A small outdoor rover needs one part as its floor and both side walls; 200 a year. Datum: centre of the floor's underside, x lengthwise, z up, in mm.

- Wheel units bolt on at x ±145, z 30.5, to outer faces 350 apart. Each needs a 38 hole, four M5 on a 50 circle at 45°, and two M3 at ±10, 21.5 above the axle. Each puts 28 N m into the wall, which a 3 mm plate backs there.
- End panels fit between the walls: upright at x ±190 from z 20 to 50, then 45° up to z 120 and down to the floor. Their top flanges cover x 104 to 120.
- The deck, with 30 kg, rests at z 120; M3 at x ±92, y ±166.
- M4 pillars: x -97, -17 with y 49, 149; x 37, 97 with y ±112; x -96.5, -18.5 with y -100, 32.
- M3 supports: x -90, -34 with y 64, 136; x 34, 90 with y 28, 100.
- Water must not stand inside. Some runs down the mast's cable, through the deck, and drips at x 52, y 0.

Floor, walls and top flanges come from one laser-cut blank of 1.5 mm DC01 with four bends, so the only long welds are at the end panels. DC01 folds to a 1.5 mm inside radius and takes press-in fasteners and powder coat.

The wall ends follow the panels' outline, which gives the welder an edge to work along. The top flanges are 16 wide, to carry the deck and its nuts, and 200 long, so that they stop 4 mm short of the panels' flanges. Reliefs 1.5 wide and 4.5 deep end those bends cleanly.

At each axle the wall has the 38 hole, four 6 mm holes for M5 and two 4 mm holes for M3. The play suits a folded and welded body, where the wheel unit has to line itself up.

Twelve 4 mm holes take the pillars' studs and eight 4.2 mm holes the standoffs. Five 6 mm drains let water out: one under the mast's cable, and four in the floor's corners, at x ±160, y ±160. The four are for side slopes, where water runs to the lower wall. They reach to y 163, 10.5 mm short of the wall's inner face, so at 5° no more than 0.9 mm stays along it; at y ±110 they would end 60 mm short and leave 5 mm. Their edges are 9 mm from the bends, so folding doesn't distort them.

The part in CadQuery (millimetres):

```python
"""Tub. Here z = 0 is the ground, 80 below the floor's underside."""

import math
import cadquery as cq

WHEELBASE = 290
TYRE_D = 221
AXLE_Z = TYRE_D / 2
SHEET, BEND_R = 1.5, 1.5
BODY_W, FLOOR_Z, TOP_Z = 350, 80, 200
NOSE_X, NOSE_TOP, NOSE_BOTTOM, SLOPE = 190, 130, 100, 45
RUN = 1 / math.tan(math.radians(SLOPE))
TOP_X = NOSE_X - (TOP_Z - NOSE_TOP) * RUN
FLOOR_TOP = FLOOR_Z + SHEET
WALL_FOOT = FLOOR_TOP + BEND_R  # where the side wall leaves its bend
FLOOR_X = NOSE_X - (NOSE_BOTTOM - WALL_FOOT) * RUN
PANEL_W = BODY_W - 2 * SHEET
FLANGE, SIDE_FLANGE_L = 16, 200
RELIEF_W, RELIEF_DEEP = 1.5, 4.5  # bend reliefs under the deck's edge
LID_HOLE = 4  # for M3 in the side walls: takes up 0.5 of the welded body's scatter
CLINCH = {3: (4.2, 6.3, 1.5), 4: (5.4, 7.9, 2)}  # hole, body, height
CLINCH_STANDOFF_D = 4.2
STUD_D = 4
DRAIN_D, DRAIN_HOLES = 6, (320, 320)  # at the floor's corners, near the walls for side slopes, and one under the mast's cable
DECK_SCREW_X = 92
DECK_SCREW_Y = 166
SIDE_SCREWS = [(x * DECK_SCREW_X, y * DECK_SCREW_Y) for y in (-1, 1) for x in (-1, 1)]
MAST_HOLE_X = 52
HOUSING_PCD, WALL_HOLE_D, WALL_SCREW_HOLE = 50, 38, 6
KEEPER_HOLES = [(-10, 21.5), (10, 21.5)]
BATTERY_AT = (-57.5, -34)
BATTERY_POSTS = (78, 132)
CONTROLLER_AT = {"front": (-62, 100, 180), "rear": (62, 64, 0)}
CONTROLLER_HOLES = (56, 72)
POWER_AT = (-57, 99)
POWER_HOLES = (80, 100)
TRAY_X = 67
TRAY_POSTS = (60, 224)


def corners_of(size, centre=(0, 0)):
    """The four corners of a rectangular hole pattern."""
    return [(centre[0] + x * size[0] / 2, centre[1] + y * size[1] / 2) for y in (-1, 1) for x in (-1, 1)]


def on_circle(diameter, count, start=0):
    turns = [math.radians(start + k * 360 / count) for k in range(count)]
    return [(diameter / 2 * math.cos(a), diameter / 2 * math.sin(a)) for a in turns]


HOUSING_HOLES = on_circle(HOUSING_PCD, 4, 45)
POSTS = {"Power board": corners_of(POWER_HOLES, POWER_AT), "Electronics tray": corners_of(TRAY_POSTS, (TRAY_X, 0)), "Battery tray": corners_of(BATTERY_POSTS, BATTERY_AT)}
FLOOR_STUDS = [at for corners in POSTS.values() for at in corners]
FLOOR_STANDOFFS = [at for place in CONTROLLER_AT.values() for at in corners_of(CONTROLLER_HOLES, place)]
DRAINS = [*corners_of(DRAIN_HOLES), (MAST_HOLE_X, 0)]
WALL_HOLES = [(0, 0, WALL_HOLE_D), *[(*at, WALL_SCREW_HOLE) for at in HOUSING_HOLES], *[(*at, LID_HOLE) for at in KEEPER_HOLES]]  # from the axle, diameter

# bent sheet: floor, side walls and side flanges
length = 2 * (NOSE_X + SHEET)
top = cq.Workplane("XY", origin=(0, 0, TOP_Z))
inside = (
    cq.Workplane("XY", origin=(0, 0, FLOOR_TOP))
    .box(length, PANEL_W, TOP_Z - FLOOR_Z - 2 * SHEET, centered=(True, True, False))
    .edges("|X")
    .fillet(BEND_R)
)
tub = (
    cq.Workplane("XY", origin=(0, 0, FLOOR_Z))
    .box(length, BODY_W, TOP_Z - FLOOR_Z, centered=(True, True, False))
    .edges("|X")
    .fillet(BEND_R + SHEET)
    .cut(inside)
    .cut(top.rect(length, BODY_W - 2 * FLANGE).extrude(-RELIEF_DEEP))
)

# beyond the side flanges the walls stay flat
tub = tub.union(
    top.rarray(SIDE_FLANGE_L + FLANGE * 3, BODY_W - SHEET, 2, 2).rect(FLANGE * 3, SHEET).extrude(-RELIEF_DEEP)
)

# the side walls' outline
outline = [(FLOOR_X, FLOOR_Z - SHEET), (FLOOR_X, WALL_FOOT), (NOSE_X, NOSE_BOTTOM), (NOSE_X, NOSE_TOP), (TOP_X - FLANGE * RUN, TOP_Z + FLANGE)]
tub = tub.intersect(
    cq.Workplane("XZ")
    .polyline(outline + [(-x, z) for x, z in outline[::-1]])
    .close()
    .extrude(BODY_W, both=True)
    .edges("|Y and (<X or >X)")
    .fillet(BEND_R + SHEET)
)

# the side flanges end before those of the panels
tub = tub.cut(top.rarray(SIDE_FLANGE_L + FLANGE * 3, 1, 2, 1).rect(FLANGE * 3, PANEL_W).extrude(-RELIEF_DEEP))
tub = tub.cut(top.rarray(SIDE_FLANGE_L + RELIEF_W, 1, 2, 1).rect(RELIEF_W, BODY_W).extrude(-RELIEF_DEEP))

for x, z, d in WALL_HOLES:
    tub = tub.cut(
        cq.Workplane("XZ")
        .pushPoints([(x - WHEELBASE / 2, AXLE_Z + z), (x + WHEELBASE / 2, AXLE_Z + z)])
        .circle(d / 2)
        .extrude(BODY_W, both=True)
    )

for places, z, d in ((SIDE_SCREWS, TOP_Z, CLINCH[3][0]), (FLOOR_STUDS, FLOOR_TOP, STUD_D), (FLOOR_STANDOFFS, FLOOR_TOP, CLINCH_STANDOFF_D), (DRAINS, FLOOR_TOP, DRAIN_D)):
    tub = tub.cut(cq.Workplane("XY", origin=(0, 0, z)).pushPoints(places).circle(d / 2).extrude(-SHEET))

result = tub
```
